- Front frame of a drive tray: joins its two steel sides and carries handle, latch and lights.
- Datum: under the middle of the drive's front face; x right, y back, z up, in mm.
- A 0.1 mm shield wraps it at y −4, z 0.1 and z 25.5. The front may reach y −25.
- Handle, 25 high: 2 mm pin at x −42.5, y −14; swings 45°. Its upper bearing takes 157 N rearward.
- Latch, 6 high: 2 mm pin at x 29.5, y −10.6.
- Button, 11.8 x 16.8, at x 41.5, z 12.75; 3 mm stroke.
- Light guide, 14.9 across, at x 14.5, z 12.75.
- Circuit board, front at y −5.8; screws at x/z 4.9/6.95 and 24.1/18.55.
- Flat cable, 7 wide, at z 14.2: runs right from the board's back and turns rearward at x 52.
- Sides: 2.2 mm tapping screws at x/z −47.2/4.2, −47.2/14.3, −32.5/4.2, 48.5/2.75, 48.5/22.75, 33.2/4.2.
- Cooling air passes between x −33 and 2.5.
- UL 94 V-0; 200,000 a year.

One piece must hold two pivots, a sliding button and eight screws in line, so it is injection moulded in PC-ABS V0.

It is cored from behind to walls of 2.2 mm, 1.6 mm beside the button, with 0.5° draft. A 1.5 mm web ties top to bottom, with a 35 x 20.4 mm window for the air.

The handle's pin sits in lugs 3 mm thick. About 2.7 mm of the pin bears in the upper one, so 157 N gives 157 / (2 x 2.7) = 29 MPa on average. A gusset backs that lug. Both pin holes run right through, so one slide can core them and the pins go in from above.

A nose at the left end stops the handle's heel at 45°. Screw bosses are 4.6 mm across with 1.8 mm pilots. Shelves and a 6.4 mm high tunnel guide the latch with 0.2 mm of play on each face. A ramp at the lower rear edge leads the shield's lip on.

The model, in FreeCAD:

```python
"""Bezel."""

import FreeCAD as App
import Part
from FreeCAD import Vector
from math import cos, radians, sin, tan

DRAFT = 0.5
LEFT, RIGHT, FRONT, REAR, HEIGHT = -52, 54.5, -22, -4, 25.5
MID = HEIGHT / 2
WALL, LUG, EDGE_R = 2.2, 3, 1
HOUSING_X, HOUSING_WALL, HOUSING_BACK = 32.5, 1.6, FRONT + 3
WEB_FRONT, WEB_REAR, PIVOT_FLOOR, PIVOT_WALL = -14.5, -13, -9, 3
AIR_X, AIR_Z, NOTCH_Z = (-33, 2.5), (MID - 10.2, MID + 10.2), (MID - 5.3, MID + 5.3)
SIDE_RECESS_X, SIDE_RECESS_Y = RIGHT - 1.5, -12.8
SILL_X, SILL_Y = (AIR_X[0], 10), -17  # the floor is cut back under the lever's waist
PIVOT, LUG_R = (-42.5, -14), 4.7
PIN_HOLE = 2.05
PILOT_D = 1.7
BOSS_D = 4.6
LEFT_BOSS_Y = -10.4
LEFT_SCREWS, LEFT_FOOT_SCREW = [(-47.2, 4.2), (-47.2, 14.3)], (-32.5, 4.2)
RIGHT_SCREWS, RIGHT_FOOT_SCREW = [(48.5, MID - 10), (48.5, MID + 10)], (33.2, 4.2)
OPEN = 45
FACE = FRONT - PIVOT[1]
RIM = 3
HEEL = LEFT - PIVOT[0]
HALF = 12.5
KNUCKLE_Z = (7, 9.5)
RIB_Y = 1.5
RIB_ROOM = PIVOT[1] + RIB_Y + 1
TOE_Z = (KNUCKLE_Z[0], HALF - 0.2)
TOE_FLOOR = MID + TOE_Z[0] - 0.4  # the bezel's top under the toe
RING_X = 14.5
BUTTON_X = 41.5
BUTTON_W = 11.8
BUTTON_H = 16.8
PLAY = 0.2
GROOVE_X = (35.6, 46)
GROOVE_H = 1.7
CATCH = (29.5, -10.6)
CATCH_H = 6
HUB_R = 2.7
TUNNEL_Z, SHELF_Y = (MID - CATCH_H / 2 - PLAY, MID + CATCH_H / 2 + PLAY), CATCH[1] + HUB_R
BOARD_Y = -5.8
BOARD_SCREWS = [(-9.6, -5.8), (9.6, 5.8)]
GUIDE_R = 7.45
GUIDE_FLANGE = 8.4
LED_ANGLES = (45, 135, 225, 315)
FLEX_W = 7
FLEX_Z = 14.2
FLEX_ENDS = (42.3, 48.3)
SHIELD_T = 0.1
SHIELD_R = 0.6
CABLE_WINDOW = (FLEX_ENDS[0] - 1, -6.5, FLEX_W + 1)  # from x, round the corner to y, height
LIP_X = (SILL_X[0] + 5, SILL_X[1] - 5)
RAMP_X, RAMP_Y, RAMP_Z = (LIP_X[0] - 1, LIP_X[1] + 1), REAR - 2, 1.3


def polygon(points):
    return Part.Face(Part.makePolygon(points + points[:1]))


def block(x0, x1, z0, z1, y0, y1, lean_x, lean_z):
    """A block, full size at y0, whose sides have leaned in at y1."""
    full = (y0, x0, x1, z0, z1)
    small = (y1, x0 + lean_x, x1 - lean_x, z0 + lean_z, z1 - lean_z)
    a, b = sorted((full, small))
    return Part.makeWedge(a[1], a[0], a[3], b[3], b[1], a[2], b[0], a[4], b[4], b[2])


def pad(x0, x1, z0, z1, y0, y1, r=0, draft=DRAFT):
    """A drafted block or pocket, full size at y0."""
    lean = abs(y1 - y0) * tan(radians(draft))
    if not r:
        return block(x0, x1, z0, z1, y0, y1, lean, lean)
    axis = Vector(0, 1, 0)
    profile = polygon([Vector(0, y0, 0), Vector(r, y0, 0), Vector(r - lean, y1, 0), Vector(0, y1, 0)])
    corner = profile.revolve(Vector(0, 0, 0), axis, 90)
    parts = [block(x0 + r, x1 - r, z0, z1, y0, y1, 0, lean)]
    centres = [(x1 - r, z0 + r), (x0 + r, z0 + r), (x0 + r, z1 - r), (x1 - r, z1 - r)]
    for i, (x, z) in enumerate(centres):
        parts.append(corner.rotated(Vector(0, 0, 0), axis, 90 * i).translated(Vector(x, 0, z)))
    return block(x0, x1, z0 + r, z1 - r, y0, y1, lean, 0).fuse(parts).removeSplitter()


def pins(places, r, y0, y1):
    """Drafted round bosses or holes, full size at y0."""
    length = abs(y1 - y0)
    tip = r - length * tan(radians(DRAFT))
    return [Part.makeCone(r, tip, length, Vector(x, y0, z), Vector(0, y1 - y0, 0)) for x, z in places]


def edges_at(shape, y):
    return [e for e in shape.Edges if all(abs(v.Y - y) < 1e-4 for v in e.Vertexes)]


px, py = PIVOT
low, high, inner = WALL, HEIGHT - WALL, HOUSING_X + HOUSING_WALL
stop_y = py + ((FACE + RIM) - HEEL * sin(radians(OPEN))) / cos(radians(OPEN))

bezel = pad(LEFT, RIGHT, SHIELD_T, HEIGHT, REAR, FRONT, r=1.3)
bezel = bezel.makeFillet(EDGE_R, edges_at(bezel, FRONT))
bezel = bezel.makeFillet(SHIELD_R, edges_at(bezel, REAR))

# Room for the lever: pivot lugs, and the nose that stops its heel
lug_arc = Part.Arc(
    Vector(px, py - LUG_R, 0),
    Vector(px - LUG_R * cos(radians(45)), py - LUG_R * sin(radians(45)), 0),
    Vector(px - LUG_R, py, 0),
)
lever_outline = Part.makePolygon([
    Vector(px - LUG_R, py, 0),
    Vector(px - LUG_R - 0.1, PIVOT_FLOOR, 0),
    Vector(LEFT + 2, PIVOT_FLOOR, 0),
    Vector(LEFT + 1.9, stop_y + 0.1, 0),
    Vector(LEFT + 0.5, stop_y - 0.5, 0),
    Vector(LEFT - 1, stop_y + 1, 0),
    Vector(LEFT - 1, FRONT, 0),
    Vector(px, FRONT, 0),
    Vector(px, py - LUG_R, 0),
])
lever_room = Part.Face(Part.Wire([lug_arc.toShape()] + lever_outline.Edges)).extrude(Vector(0, 0, HEIGHT))
for room in (
    pad(px - 1, HOUSING_X, -1, HEIGHT + 1, FRONT, py - LUG_R),
    pad(px + 6, HOUSING_X, low, high, FRONT, WEB_FRONT),
    pad(*SILL_X, -1, low + 1, FRONT, SILL_Y),
    lever_room,
    pad(px - 6, px + 7.5, LUG, HEIGHT - LUG, FRONT, PIVOT_FLOOR),
    pad(px + 7, AIR_X[0] + 2, *NOTCH_Z, FRONT, RIB_ROOM),
):
    bezel = bezel.cut(room)

# a gusset behind it backs the upper lug
toe_points = [(LEFT - 1, py), (px - 0.3, py), (px - 0.4, -7.7), (px - 6, -4.9), (px - 6.1, REAR + 1), (LEFT - 1, REAR + 1)]
toe_room = polygon([Vector(x, y, TOE_FLOOR) for x, y in toe_points]).extrude(Vector(0, 0, HEIGHT + 1 - TOE_FLOOR))
toe_room = toe_room.cut(Part.makeCylinder(LUG_R, HEIGHT + 2, Vector(px, py, 0)))
toe_room = toe_room.common(pad(LEFT - 2, px + 1, TOE_FLOOR, HEIGHT + 1, py, REAR + 2))
bezel = bezel.cut(toe_room)

# Cored from behind, with an air window through the web
for core in (
    pad(AIR_X[0], HOUSING_X, low, high, REAR, WEB_REAR),
    pad(inner, RIGHT - 3, low, high, REAR, HOUSING_BACK),
    pad(HOUSING_X - 1, inner + 1, low, high, REAR, BOARD_Y),
    pad(HOUSING_X - 1, inner + 1, TUNNEL_Z[0] - 1.6, TUNNEL_Z[1] + 1.6, REAR, SHELF_Y),
    pad(LEFT + 1.7, AIR_X[0] - 2, LEFT_SCREWS[0][1], TOE_FLOOR - 1.8, REAR, PIVOT_FLOOR + PIVOT_WALL),
    pad(px + 3.5, AIR_X[0] - 2, low, high - 1, REAR, PIVOT_FLOOR + PIVOT_WALL),
    pad(AIR_X[0] + 0.5, AIR_X[1], *AIR_Z, WEB_REAR, WEB_FRONT, r=1),
):
    bezel = bezel.cut(core)

# Shelves and tunnel of the catch
for z in (TUNNEL_Z[0] - 1.5, TUNNEL_Z[1]):
    bezel = bezel.fuse(pad(RING_X + 10, inner - 0.3, z, z + 1.5, WEB_REAR, SHELF_Y))
bezel = bezel.cut(pad(CATCH[0] - 3.3, inner + 1, *TUNNEL_Z, SHELF_Y, HOUSING_BACK))

# Sides of the grooves that guide the button's legs
for x0, x1, bottom in ((inner - 1, GROOVE_X[0], RIGHT_FOOT_SCREW[1] + BOSS_D / 2), (GROOVE_X[1], RIGHT - 2.5, low + GROOVE_H)):
    bezel = bezel.fuse(pad(x0, x1, low - 1, bottom, HOUSING_BACK, REAR))
    bezel = bezel.fuse(pad(x0, x1, high - GROOVE_H, high + 1, HOUSING_BACK, REAR))

# Screw bosses
board_screws = [(RING_X + x, MID + z) for x, z in BOARD_SCREWS]
for x, z in LEFT_SCREWS:
    bezel = bezel.fuse(pad(LEFT + 1, x + BOSS_D / 2, z - BOSS_D / 2, z + BOSS_D / 2, PIVOT_FLOOR + 1, LEFT_BOSS_Y, r=1))
for places, root, top, depth in ((LEFT_SCREWS, PIVOT_FLOOR + 1, REAR, REAR - LEFT_BOSS_Y), (RIGHT_SCREWS, HOUSING_BACK, REAR, 12),
                                 ([LEFT_FOOT_SCREW], WEB_FRONT, REAR, 8.5), ([RIGHT_FOOT_SCREW], WEB_REAR, REAR, 8.5),
                                 (board_screws, WEB_REAR, BOARD_Y, 7.3)):
    bezel = bezel.fuse(pins(places, BOSS_D / 2, root, top))
    bezel = bezel.cut(pins(places, PILOT_D / 2 + 0.05, top, top - depth))

# Seats of light guide and button, way out for the cable
web = WEB_REAR - WEB_FRONT
flange = GUIDE_FLANGE + 0.1
seat_w, seat_h = BUTTON_W + 2 * PLAY, BUTTON_H + 2 * PLAY
way_w, way_h = BUTTON_W + 4 * PLAY, BUTTON_H + 4 * PLAY  # its way is free of the bosses
for seat in (
    Part.makeCylinder(GUIDE_R + 0.1, web, Vector(RING_X, WEB_FRONT, MID), Vector(0, 1, 0)),
    Part.makeBox(flange, web, 2.2, Vector(RING_X, WEB_FRONT, MID - 1.1))
    .rotated(Vector(RING_X, 0, MID), Vector(0, -1, 0), LED_ANGLES[1]),
    pad(BUTTON_X - seat_w / 2, BUTTON_X + seat_w / 2, MID - seat_h / 2, MID + seat_h / 2, FRONT, HOUSING_BACK, r=EDGE_R + PLAY, draft=0),
    pad(BUTTON_X - way_w / 2, BUTTON_X + way_w / 2, MID - way_h / 2, MID + way_h / 2, REAR, HOUSING_BACK, r=EDGE_R + 2 * PLAY),
    pad(RIGHT - 4, RIGHT, FLEX_Z - CABLE_WINDOW[2] / 2, FLEX_Z + CABLE_WINDOW[2] / 2, REAR, BOARD_Y),
):
    bezel = bezel.cut(seat)

# Right side: the recess of the corner finger and three coring pockets
side_recess = polygon([
    Vector(SIDE_RECESS_X, SIDE_RECESS_Y, 0),
    Vector(RIGHT, SIDE_RECESS_Y, 0),
    Vector(RIGHT, REAR, 0),
    Vector(SIDE_RECESS_X - SHIELD_R, REAR, 0),
    Vector(SIDE_RECESS_X, REAR - SHIELD_R, 0),
]).extrude(Vector(0, 0, HEIGHT))
side_pockets = [
    Part.makeBox(RIGHT - SIDE_RECESS_X, 5, 4.5, Vector(SIDE_RECESS_X, SIDE_RECESS_Y - 2 - 5 / 2, z - 4.5 / 2))
    for z in (MID - 7, MID + 7)
]
middle_pocket = Part.makeBox(RIGHT - SIDE_RECESS_X, 3, 3, Vector(SIDE_RECESS_X, SIDE_RECESS_Y - 3 - 3 / 2, MID - 3 / 2))
ramp = polygon([  # lead-in for the shield's lip
    Vector(RAMP_X[0], RAMP_Y, SHIELD_T),
    Vector(RAMP_X[0], REAR, SHIELD_T),
    Vector(RAMP_X[0], REAR, RAMP_Z),
]).extrude(Vector(RAMP_X[1] - RAMP_X[0], 0, 0))
bezel = bezel.cut(side_recess).cut(side_pockets).cut(middle_pocket).cut(ramp)

# Through holes of both pins, which the shield covers at both ends
bezel = bezel.cut([Part.makeCylinder(PIN_HOLE / 2, HEIGHT, Vector(x, y, 0)) for x, y in (PIVOT, CATCH)])

result = bezel.removeSplitter()
Part.show(result)
```
